Along the rear of a 350 mm long shuttle plate lies a circuit board with two optical sensors. It needs a cover, 100 a year, for clean-room use and without any hand load.

Measure from the plate's left end and forward from its rear edge. The board lies at 68 to 322 mm, 15 to 35 mm forward, sunk in a pocket that ends 14 mm from the rear edge. The sensors rise 2.6 mm above the plate. A flag from the carriage above, 1 mm thick and 5.5 mm wide, dips into them 20.5 mm forward; its middle travels from 95.5 to 303.5 mm.

The carriage passes 9 mm above the plate. Its rail blocks run 36.5 mm forward of the rear edge. A levelling screw at (343, 24), with a 5.5 mm head standing 3.5 mm high, and an M3 jack screw at (336, 26) must stay adjustable with the cover on.

The cover must stay low, because the carriage runs over it, and the plate behind the board is free to hold it. I mill it from 6061-T6 as one long piece with a solid rear strip and a thin roof.

The strip is 13 mm wide and 6.5 mm high. It stands on the plate behind the board's pocket, takes five M2 screws and closes the rear side. From it the 2 mm roof reaches forward over the board, with 4.5 mm inside. That clears the sensors by 1.9 mm and the levelling screw's head by 1 mm, and the carriage passes 2.5 mm above. The front edge ends 35 mm from the rear, 1.5 mm short of the rail blocks.

The flag runs in a slot 3.2 mm wide, with 1.1 mm each side. The slot goes at least 7 mm past the flag at both ends of its travel.

A 7 mm hole over the levelling screw and a 3.4 mm hole over the jack let the keys in without removing the cover.

The model, in CadQuery:

```python
"""Sensor cover. The plate's left end is at x = -200, its rear edge at y = 84 and its top at z = 0; forward is -Y."""

import cadquery as cq


def grid(xs, ys):
    return [(x, y) for x in xs for y in ys]


def both(size, middle=0):
    return (middle - size, middle + size)


def row(count, pitch, middle=0):
    return [middle + (k - (count - 1) / 2) * pitch for k in range(count)]


CLEAR = {2: 2.4, 2.5: 2.9, 3: 3.4, 4: 4.5}
RIGHT = 150
DECK_LEFT, DECK_REAR, DECK_R = -200, 84, 5
RECESS_DEEP = 1.5
LEVEL_SCREWS = [(-139.5, 6.5, 0), (141, -53.5, RECESS_DEEP), (143, 60, 0)]  # x, y, depth of the seat
JACK_SCREWS = [(-146.5, 6.5), (141, -60), (136, 58)]
FLAG_AT = (101.5, 63.5)
HOOD_FRONT, HOOD_T, HOOD_H, HOOD_SCREWS = 49, 2, 6.5, grid([-194.5] + row(4, 82.5, 21), [81])
HOOD_WALL = 71
HOOD_SLOT, HOOD_HOLES = (-114.5, 123.5, *both(1.6, FLAG_AT[1])), {7: LEVEL_SCREWS[2], 3.4: JACK_SCREWS[2]}


def block(x0, x1, y0, y1, height):
    """A block that stands on z = 0, from its sides."""
    return cq.Workplane("XY", origin=(x0, y0, 0)).box(x1 - x0, y1 - y0, height, centered=False)


cover = (
    block(DECK_LEFT, RIGHT, HOOD_FRONT, DECK_REAR, HOOD_H)
    .edges("|Z and >Y")
    .fillet(DECK_R)
    .cut(block(DECK_LEFT, RIGHT, HOOD_FRONT, HOOD_WALL, HOOD_H - HOOD_T))
    .cut(block(*HOOD_SLOT, HOOD_H).edges("|Z").fillet(1.5))
    .faces(">Z")
    .workplane(origin=(0, 0, HOOD_H))
    .pushPoints(HOOD_SCREWS)
    .hole(CLEAR[2])
)
for d, point in HOOD_HOLES.items():  # for the keys that level the plate; the jack's
    cover = cover.faces(">Z").workplane(origin=(0, 0, HOOD_H)).pushPoints([point[:2]]).hole(d)

result = cover
```
